The pilot of a racing quadcopter sets the camera's upward angle by hand, from level to 15°, and it must stay there in flight. This part holds the camera to the craft's flat main plate.

The camera is 26 mm wide and high, weighs 12 g, and has an M2 thread in the middle of each side. From that axis its case reaches 9 mm forward, 6.5 mm back and 13 mm down. The axis lies 17 mm above the plate, straight over a single hole for an M3 screw. Flight adds up to 5 g, and crashes are common. 20 are made a year.

A U round the camera lets its two side screws be both pivot and clamp. For that the arms must flex inward onto the case, which thin sheet does. I use 1 mm aluminium 5052-H32, which takes a 1 mm inside bend; a strip is laser-cut and bent twice on the brake, with no tooling to pay for.

Inside width is 26 mm, the camera's own. The arms are 10 mm wide, with 2.4 mm holes 17 mm up and ends rounded about them. If one arm took the whole sideways load of 0.6 N, its foot would see 0.6 x 17 x 6 / (10 x 1²) = 6 MPa, so flight is no trouble; a crash may bend it, and it can be bent back.

At 15° the camera's lower rear corner swings 14.2 mm below the axis. That leaves 1.8 mm over the base, enough for a low button-head screw in the 3.4 mm hole.

CAD program (OpenSCAD, mm):

```openscad
// Camera bracket.

$fn = 96;

PLY = 3;
MAIN_T = 5;
SPACER_L = 10;
CAP_HEAD_H = 3;
Z_TAIL = CAP_HEAD_H;
Z_BELLY = Z_TAIL + PLY;
Z_GAP = Z_BELLY + PLY;
Z_MAIN = Z_GAP + SPACER_L;
Z_TOP = Z_MAIN + MAIN_T;
M3_CLEAR = 3.4;  // laser-cut holes
CAMERA_W = 26;
CAMERA_Z = 41;
// its arms spring to the case, which can be clamped from level to 15 degrees upward
BRACKET_T = 1;
BRACKET_R = 1;
BRACKET_W = 10;
BRACKET_PIVOT = CAMERA_Z - Z_TOP;
M2_CLEAR = 2.4;

height = BRACKET_PIVOT + BRACKET_W / 2;
eps = 0.01;

// Rectangle standing on the x axis, with its two lower corners rounded
module round_bottomed(w, h, r) {
    hull() {
        for (x = [-1, 1])
            translate([x * (w / 2 - r), r])
                circle(r);
        translate([-w / 2, r])
            square([w, h - r]);
    }
}

// U section, seen from the front
module section() {
    difference() {
        round_bottomed(CAMERA_W + 2 * BRACKET_T, height + eps, BRACKET_R + BRACKET_T);
        translate([0, BRACKET_T])
            round_bottomed(CAMERA_W, 2 * height, BRACKET_R);
    }
}

// Arm outline with its pivot hole, seen from the side
module arm() {
    difference() {
        union() {
            translate([-BRACKET_W / 2, 0])
                square([BRACKET_W, BRACKET_PIVOT]);
            translate([0, BRACKET_PIVOT])
                circle(BRACKET_W / 2);
        }
        translate([0, BRACKET_PIVOT])
            circle(M2_CLEAR / 2);
    }
}

module bracket() {
    difference() {
        intersection() {
            rotate([90, 0, 0])
                linear_extrude(BRACKET_W, center = true)
                    section();
            rotate([90, 0, 90])
                linear_extrude(2 * CAMERA_W, center = true)
                    arm();
        }
        translate([0, 0, -eps])
            cylinder(h = BRACKET_T + 2 * eps, r = M3_CLEAR / 2);
    }
}

bracket();
```
